The screen of an exercise machine tilts on a hinge above the upright. This part stands between the two and is welded to a base plate.

- Base plate: leans 26° forward, 68 × 136 mm. Its screws, with 14 mm heads, sit 54 mm either side of the middle.
- Hinge: axis across the machine, 175 mm above the plate's centre. A 16 mm sleeve, 80 mm long, is welded in for the bolt.
- The screen's yoke has cheeks 84 mm apart, with a 2 mm friction washer on each side.
- An M6 stop screw on each side, 28 mm below the hinge axis.
- Toward the screen, nothing may reach further than 34 mm from the hinge axis at any tilt.
- Cables rise through the plate and leave toward the user 118 mm up, through a 14 mm grommet.
- Load: 300 N pulled at the screen's top edge, 375 mm above the plate.

10,000 a year, indoors.

The cables want a hollow part, and the friction washers want two flat sides 80 mm apart. Rectangular steel tube, 80 × 50 × 3 mm in S235, gives both. It also leaves 7 mm beside the base plate's screw heads for the weld.

Strength is no issue: 300 N × 375 mm on 11,800 mm³ is 10 MPa. The section is there for a screen that stays still when it is tapped.

The foot is sawn at 26° to match the plate, so the tube stands upright. The top is cut square 18 mm above the hinge. Its corners then lie at most 31 mm from the axis, inside the 34 mm limit at every tilt.

A 16 mm hole through both sides takes the hinge sleeve. The 3 mm walls are thin for M6 stops that get knocked, so 9 mm holes take rivet nuts. One 14 mm hole in the rear face is for the grommet. Powder coat finishes it.

The part in CadQuery (millimetres):

```python
"""Mount tube, lying down: X runs up from the centre of the base plate, Z toward the user."""

from math import radians, tan
import cadquery as cq

RIVET_NUTS = {6: (9, 12), 8: (11, 14)}  # diameter and length by thread
CABLE_H = 118
POST_LEAN = 26
MOUNT_L = 175
TILT_STOP_R = 28
W, H, WALL, R = 80, 50, 3, 6
END = MOUNT_L + 18


def bar(w, h, r):
    return cq.Workplane("YZ").workplane(offset=-H).rect(w, h).extrude(END + H).edges("|X").fillet(r)


tube = bar(W, H, R).cut(bar(W - 2 * WALL, H - 2 * WALL, R - WALL))

# the lower end is bevelled to the lean of the base plate
lean = H * tan(radians(POST_LEAN))
bevel = (
    cq.Workplane("XZ")
    .polyline([(-2 * H, -H), (-lean, -H), (lean, H), (-2 * H, H)])
    .close()
    .extrude(W, both=True)
)

# holes through both side walls
pivot = cq.Workplane("XZ").center(MOUNT_L, 0).circle(16 / 2).extrude(W, both=True)
tilt_stops = (
    cq.Workplane("XZ")
    .center(MOUNT_L - TILT_STOP_R, 0)
    .circle(RIVET_NUTS[6][0] / 2)
    .extrude(W, both=True)
)

# cable hole, only in the wall toward the user
cable = cq.Workplane("XY").center(CABLE_H, 0).circle(14 / 2).extrude(H)

result = tube.cut(bevel).cut(pivot).cut(tilt_stops).cut(cable)
```
